Design the larger gear of a right-angle pair in a toy robot's track drive. Its mate is a nylon bevel pinion with 12 teeth, module 1.25 and 25° pressure angle, and the ratio is 5:3. Taking the point where the two shafts cross as datum, the gear lives in a slot between a frame at 4.9 mm and a bracket leg at 10.5 mm along its own shaft; the bracket also bridges over it, 15.1 mm from the shaft's axis. A child holds the gear in that slot and pushes the shaft through: 4.95 mm across flats, corners rounded to 5.9, with two ribs that make it 5.1. Peak torque is 0.22 N m, speed 100 rpm, no grease. The yearly need is 40,000.

The ratio fixes 20 teeth, so the pitch diameter is 25 mm and the tips reach 13.1 mm from the axis, 2 mm short of the bridge.

Thickness decides how far the gear can slide out of mesh. From front to boss the gear fills 5.15 to 10.1 mm, which leaves 0.65 mm in the slot. With its teeth toward the frame it slips in easily, and then can't slide out of mesh.

With a 3 mm face the peak force is 0.22 / 0.0112 = 20 N at mid-tooth, and the root stress about 20 / (3 x 1.1 x 0.35) = 17 MPa. Acetal takes that, and runs dry against nylon. A ring-shaped dish in front leaves a 2.1 mm floor between hub and rim, so that the gear cools evenly and stays round. Teeth and dish face the same way, and a two-part mould forms them. The square bore, 5 mm across flats, has a lead-in at both mouths.

CAD program (FreeCAD, mm):

```python
"""Bevel gear."""

from math import acos, atan2, cos, degrees, hypot, pi, radians, sin, tan
import FreeCAD as App
import Part
from FreeCAD import Vector

AXLE_FLATS, AXLE_D, AXLE_TIGHT = 5, 5.9, 0.01
LEAD_IN = 0.4
BUSH_D = 9
KIT_MODULE, PRESSURE_ANGLE = 1.25, 25
BEVEL_GEAR_TEETH, BEVEL_PINION_TEETH, BEVEL_FACE, BEVEL_BACKLASH = 20, 12, 3, 0.25


def polar(r, angle, z):
    return Vector(r * cos(radians(angle)), r * sin(radians(angle)), z)


def post(d, root, tip, draft=1):
    """A round post that narrows by its draft from z = root to z = tip."""
    height = tip - root
    return Part.makeCone(d / 2, d / 2 - height * tan(radians(draft)), height, Vector(0, 0, root))


def square_section(start, end):
    """The square hole with round corners that locks an axle."""
    bar = Part.makeCylinder((AXLE_D - AXLE_TIGHT) / 2, end - start, Vector(0, 0, start))
    corner = Vector(-AXLE_FLATS / 2, -AXLE_FLATS / 2, start)
    return bar.common(Part.makeBox(AXLE_FLATS, AXLE_FLATS, end - start, corner))


def axle_hole(start, end):
    """A square hole along z with a lead-in at each mouth."""
    r = AXLE_FLATS / 2 - 0.2
    depth = 1.5 * LEAD_IN
    mouths = [
        Part.makeCone(r + depth, r, depth, Vector(0, 0, start)),
        Part.makeCone(r, r + depth, depth, Vector(0, 0, end - depth)),
    ]
    # the seams of the cones lie in a corner of the square
    mouths = [m.rotated(Vector(0, 0, 0), Vector(0, 0, 1), 45) for m in mouths]
    return square_section(start, end).multiFuse(mouths)


def half_tooth(r, teeth, module, backlash):
    """Half the angle of an involute tooth at the radius r, in degrees."""
    pressure = radians(PRESSURE_ANGLE)
    pitch_r = module * teeth / 2
    roll = acos(min(pitch_r * cos(pressure) / r, 1))
    return degrees((pi * module - backlash) / 4 / pitch_r + tan(pressure) - pressure - tan(roll) + roll)


def toothed_outline(teeth, flank, z):
    """Teeth round z, the first on +x. flank: (radius, half angle) at the root, and at three points of the involute."""
    edges = []
    for k in range(teeth):
        middle, step = 360 * k / teeth, 360 / teeth
        rise, fall = ([polar(r, middle + s * half, z) for r, half in flank] for s in (-1, 1))
        next_root = polar(flank[0][0], middle + step - flank[0][1], z)
        edges += [
            Part.LineSegment(rise[0], rise[1]).toShape(),
            Part.Arc(rise[1], rise[2], rise[3]).toShape(),
            Part.LineSegment(rise[3], fall[3]).toShape(),
            Part.Arc(fall[3], fall[2], fall[1]).toShape(),
            Part.LineSegment(fall[1], fall[0]).toShape(),
            Part.LineSegment(fall[0], next_root).toShape(),
        ]
    return Part.Wire(edges)


def involute_flank(teeth, module, backlash, root_r, tip_r):
    start = max(module * teeth / 2 * cos(radians(PRESSURE_ANGLE)), root_r + 0.25 * module)
    points = [(r, half_tooth(r, teeth, module, backlash)) for r in (start, (start + tip_r) / 2, tip_r)]
    return [(root_r, max(points[0][1], half_tooth(root_r, teeth, module, backlash))), *points]


def bevel_teeth(teeth, mate, back):
    """A straight bevel wheel with its apex on the origin and its flat back at z = back."""
    cone = atan2(teeth, mate)
    pitch_r, pitch_z = KIT_MODULE * teeth / 2, KIT_MODULE * mate / 2
    back_r, inner = pitch_r / cos(cone), 1 - BEVEL_FACE / hypot(pitch_r, pitch_z)
    on_back_cone = lambda up: (pitch_r + up * cos(cone), pitch_z - up * sin(cone))
    flank = involute_flank(teeth / cos(cone), KIT_MODULE, BEVEL_BACKLASH, back_r - 1.2 * KIT_MODULE, back_r + 0.95 * KIT_MODULE)
    slopes = [(on_back_cone(r - back_r), half / cos(cone)) for r, half in flank]
    (tip_r, tip_z), (root_r, root_z) = slopes[-1][0], slopes[0][0]
    outlines = [
        toothed_outline(teeth, [(z * r / height, half) for (r, height), half in slopes], z)
        for z in (inner * tip_z - 0.5, back)
    ]
    wheel = Part.makeLoft(outlines, True, True)
    blank = Part.makeCylinder(tip_r, back - inner * tip_z, Vector(0, 0, inner * tip_z))
    # the seam of the blank lies in a gap between teeth
    blank = blank.rotated(Vector(0, 0, 0), Vector(0, 0, 1), 180 / teeth)
    return wheel.common(blank), inner * tip_z, inner * root_r


BEVEL_GEAR_BACK = 9.2
BEVEL_BOSS = 0.9

teeth, front, root_r = bevel_teeth(BEVEL_GEAR_TEETH, BEVEL_PINION_TEETH, BEVEL_GEAR_BACK)
dish = BEVEL_GEAR_BACK - 1.2
recess = Part.makeCone(root_r + 1.4, root_r - 1, dish - front, Vector(0, 0, front))
recess = recess.cut(Part.makeCylinder(BUSH_D / 2, dish - front, Vector(0, 0, front)))
gear = teeth.cut(recess)
gear = gear.fuse(post(2 * root_r, BEVEL_GEAR_BACK, BEVEL_GEAR_BACK + BEVEL_BOSS))
gear = gear.cut(axle_hole(front, BEVEL_GEAR_BACK + BEVEL_BOSS))

result = gear
Part.show(result)
```
